Two opposed fingers of a robot hand grip the upright handle of a tray, 30 to 40 mm across, its centre 62 mm ahead of the finger's pivot. The pivots are upright and stand 38 mm apart, and each finger swings from 4° inward to 23° outward. It turns with a 6 mm pin, between bushes whose faces are 42.2 mm apart. The pin has a groove for an M3 set screw, 13.5 mm from mid-height, and the screw's key comes in through the hand's outer side. A pinion, 26 mm across and 12 mm wide, sits on the same pin at mid-height and drives the finger through a 4 mm dowel 7 mm from the axis. A rack slides past 11 mm from the pivot, on the inner side. Leather pads, 14 × 40 × 2 mm, will line the gripping faces. The grip may reach 150 N. Two fingers a year.

The handle must centre itself, so the gripping face is a right-angled V with its middle at 62 mm. Through the leather, a 30 mm handle touches 17 mm from the V's apex and a 40 mm one 22 mm. The flanks are 25 mm long, so the pads catch both.

I mill the finger from aluminium as one profile, 42 mm high, which leaves 0.1 mm to each bush. The hub's radius is 10.5 mm, 0.5 mm clear of the rack. A 12.1 mm slot across it takes the pinion, and the dowel passes through both.

The slot runs on to 17 mm, so the blade is weakest where it leaves the hub, 13 mm out. There 150 N × 49 mm bends a section 9 mm thick and 29.9 mm high, with about 18 MPa. An M3 thread in the hub takes a set screw against the pin. The nose is rounded to 4 mm, and the tips stay about 4.6 mm apart when shut.

The model, in build123d:

```python
"""Finger. About its pivot; it grips toward -y, in a V for the trays' upright handle."""

from types import SimpleNamespace as Sizes
from build123d import *

TIGHT = 0.02  # comes off the reamer for a pressed pin


def both(size):
    return (-size, size)


FINGERTIP = 243
FINGER_X = 157
FINGER_H = 42
FINGER_R = 10.5
FINGER_PIN = Sizes(d=5.98, length=60, m=3, groove=13.5)  # ground to 6 f7; a set screw in the finger holds it by its groove
FINGER_BUSH, FINGER_DOWEL, FINGER_DOWEL_X, FINGER_SLOT = (6, 10, 10), 4, 7, 17
FINGER_BACK, FINGER_IN, JAW_X, JAW_HALF, JAW_IN, JAW_BACK = 4, 5, 62, 18, 11, 12  # a right-angled V, which centres a handle of 30 to 40
NOSE_R, JAW_R = 4, 2  # the blunt tip, and the V's two corners
PINION_W = 12
UP = (Align.CENTER, Align.CENTER, Align.MIN)
CUT = Mode.SUBTRACT
MIDDLE = ((0, 0),)


def disc(d, z0, z1, at=MIDDLE, on=Plane.XY, mode=Mode.ADD):
    with Locations(*[on.location * Pos(x, y, min(z0, z1)) for x, y in at]):
        Cylinder(d / 2, abs(z1 - z0), align=UP, mode=mode)


def block(length, width, z0, z1, at=MIDDLE, on=Plane.XY, mode=Mode.ADD):
    with Locations(*[on.location * Pos(x, y, min(z0, z1)) for x, y in at]):
        Box(length, width, abs(z1 - z0), align=UP, mode=mode)


def slab(sketch, z0, z1, on=Plane.XY, mode=Mode.ADD):
    extrude(on.offset(z0) * sketch, amount=z1 - z0, dir=on.z_dir, mode=mode)


def hole(d, z0, z1, at=MIDDLE, on=Plane.XY):
    disc(d, z0, z1, at, on, CUT)


def shape(corners):
    """A polygon of (x, y) or (x, y, corner radius)."""
    with BuildSketch() as sketch:
        Polygon(*[c[:2] for c in corners], align=None)
        for x, y, radius in [c for c in corners if len(c) > 2]:
            fillet(sketch.vertices().sort_by_distance((x, y, 0))[0], radius)
    return sketch.sketch


tip = FINGERTIP - FINGER_X
blade = [(0, -FINGER_IN), (JAW_X - JAW_HALF - 12, -FINGER_IN, 8), (JAW_X - JAW_HALF, -JAW_IN, JAW_R), (JAW_X, JAW_HALF - JAW_IN, 6), (JAW_X + JAW_HALF, -JAW_IN, JAW_R),
         (tip, -JAW_IN, NOSE_R), (tip, JAW_BACK, 5), (JAW_X - 4, JAW_BACK, 20), (JAW_X - 34, FINGER_BACK, 20), (0, FINGER_BACK)]
with BuildSketch() as outline:
    add(shape(blade))
    Circle(FINGER_R)
    fillet([v for v in outline.vertices() if 0 < v.X < FINGER_R], 6)
with BuildPart() as finger:
    slab(outline.sketch, *both(FINGER_H / 2))
    block(2 * FINGER_SLOT, FINGER_H, *both(PINION_W / 2 + 0.05), mode=CUT)
    hole(FINGER_BUSH[0], *both(FINGER_H))
    hole(FINGER_PIN.m, 0, -FINGER_R, [(0, FINGER_PIN.groove)], Plane.XZ)
    hole(FINGER_DOWEL - TIGHT, *both(FINGER_H), [(FINGER_DOWEL_X, 0)])

result = finger.part
```
